- Two on each box, 40,000 a year: the lower half of a lid fastening, on the front of a wooden case.
- Datum: the case's rim and front face.
- Hasp: swings down from an axis 6 mm above the rim and 3.6 mm in front of the face. It is 1.5 mm thick, with a window 13 mm wide whose far edge is 24.5 mm from the axis. It must snap over with about 0.9 mm of interference, stay drawn in, and lift off by finger with 15 to 20 N.
- Wood movement takes up to 0.4 mm of that interference.
- Cover plate: 0.9 mm thick, with a window 12.6 mm wide, from 3 to 20.6 mm below the rim. Two 2 mm screws, 19 mm apart and 12 mm below the rim, clamp it. Behind it is a flat hollow 23.5 mm wide, from 3.3 to 23.7 mm below the rim, 0.28 mm deep from the plate's edge.

The interference has to survive wood movement, so the catch itself must yield. It is one piece of 0.38 mm spring steel, thicker than the plate's hollow, so the plate clamps it firmly.

A cross bar, 4.4 x 23.2 mm, takes the two screws. From it a tongue 8 mm wide runs toward the rim, rises through the window and turns back down at 8 mm height. Its nose reaches 19.3 mm below the rim, past the hasp's edge. Under the nose the strip slants back by 35°, so the sprung tongue draws the hasp in. The foot ends under the plate, where it can slide but not lift.

Cheeks 12 mm across their outer faces lead the hasp's 13 mm window, and end 0.5 mm above the plate.

The strip is pierced, blanked and formed with 1.6 mm inner radii, about four thicknesses, then brass-plated and baked against hydrogen embrittlement. In passing, the tongue is estimated at 1200 MPa, close to the strip's limit, so samples must be cycled.

The part in CadQuery (millimetres):

```python
"""Catch."""

from math import cos, radians, sin
import cadquery as cq

SCREW_HOLE = 2.2
SPRING_T, SPRING_R, SPRING_BAR = 0.38, 1.6, (4.4, 23.2)
SPRING_BEND = SPRING_R + SPRING_T
HASP_SCREW_X = 9.5
CATCH_SCREW_X = 12
BOSS_TOP, BOSS_W, BOSS_H, BOSS_L, CHEEK_L, CHEEK_H = 3.3, 12, 8, 12, 9, 6.2
UNDERCUT, CATCH_FOOT = 35, 4.5  # the tongue's foot slides under the plate
TONGUE_W, NOSE_X = BOSS_W - 2 * SPRING_BEND, BOSS_TOP + SPRING_BEND + BOSS_L
CHEEK_X, RISER = NOSE_X - CHEEK_L / 2 - 2 * SPRING_T, BOSS_H - 2 * SPRING_BEND
SLANT = (RISER - (SPRING_R + SPRING_BEND) * sin(radians(UNDERCUT))) / cos(radians(UNDERCUT))
TONGUE_FOLDS = [(CATCH_SCREW_X - BOSS_TOP - SPRING_BEND, 90, SPRING_R), (RISER, 90, SPRING_R), (BOSS_L, 90 + UNDERCUT, SPRING_R),
                (SLANT, -90 - UNDERCUT, SPRING_R), (CATCH_FOOT, 0, 0)]


def direction(angle):
    return cq.Vector(cos(radians(angle)), sin(radians(angle)))


def folded(plane, t, start, heading, folds):
    """The section of a folded strip, from the middle of its first edge."""
    at, left, right = cq.Vector(start), [], []
    for straight, angle, r in folds:
        end = at + direction(heading) * straight
        side = direction(heading + 90) * (t / 2)
        left = left + [at + side, end + side]
        right = [end - side, at - side] + right
        chord = 2 * (r + t / 2) * sin(radians(abs(angle) / 2))
        at = end + direction(heading + angle / 2) * chord
        heading += angle

    # up one side of the strip and back down the other
    section = cq.Workplane(plane).moveTo(right[-1].x, right[-1].y)
    for points in (left, right):
        section = section.lineTo(points[0].x, points[0].y).lineTo(points[1].x, points[1].y)
        for bend, tip in zip(points[2::2], points[3::2]):
            section = section.tangentArcPoint((bend.x, bend.y), relative=False).lineTo(tip.x, tip.y)
    return section.close()


def channel(plane, t, r, width, height):
    """A U section that stands on y = 0."""
    leg = height - r - t
    return folded(plane, t, ((t - width) / 2, height), -90, [(leg, 90, r), (width - 2 * (r + t), 90, r), (leg, 0, 0)])


def spring_strip(x, folds, width):
    """A cross bar with two screw holes, and the strip that runs up the box from it and folds back over it."""
    bar = (
        cq.Workplane("XY", origin=(x, 0, 0))
        .box(*SPRING_BAR, SPRING_T, centered=(True, True, False))
        .edges("|Z").fillet(1)
        .faces(">Z").workplane(origin=(x, 0, 0))
        .pushPoints([(0, HASP_SCREW_X), (0, -HASP_SCREW_X)])
        .hole(SCREW_HOLE)
    )
    strip = folded("XZ", SPRING_T, (x, SPRING_T / 2), 180, [(s, -a, r) for s, a, r in folds])
    return bar.union(strip.extrude(width / 2, both=True))


# the hasp snaps over the tongue's nose, and the slant below draws it in
cheek_plane = cq.Plane(origin=(CHEEK_X, 0, BOSS_H), xDir=(0, 1, 0), normal=(-1, 0, 0))
cheeks = channel(cheek_plane, SPRING_T, SPRING_R, BOSS_W, CHEEK_H).extrude(CHEEK_L / 2, both=True)
catch = spring_strip(CATCH_SCREW_X, TONGUE_FOLDS, TONGUE_W).union(cheeks)

result = catch
```
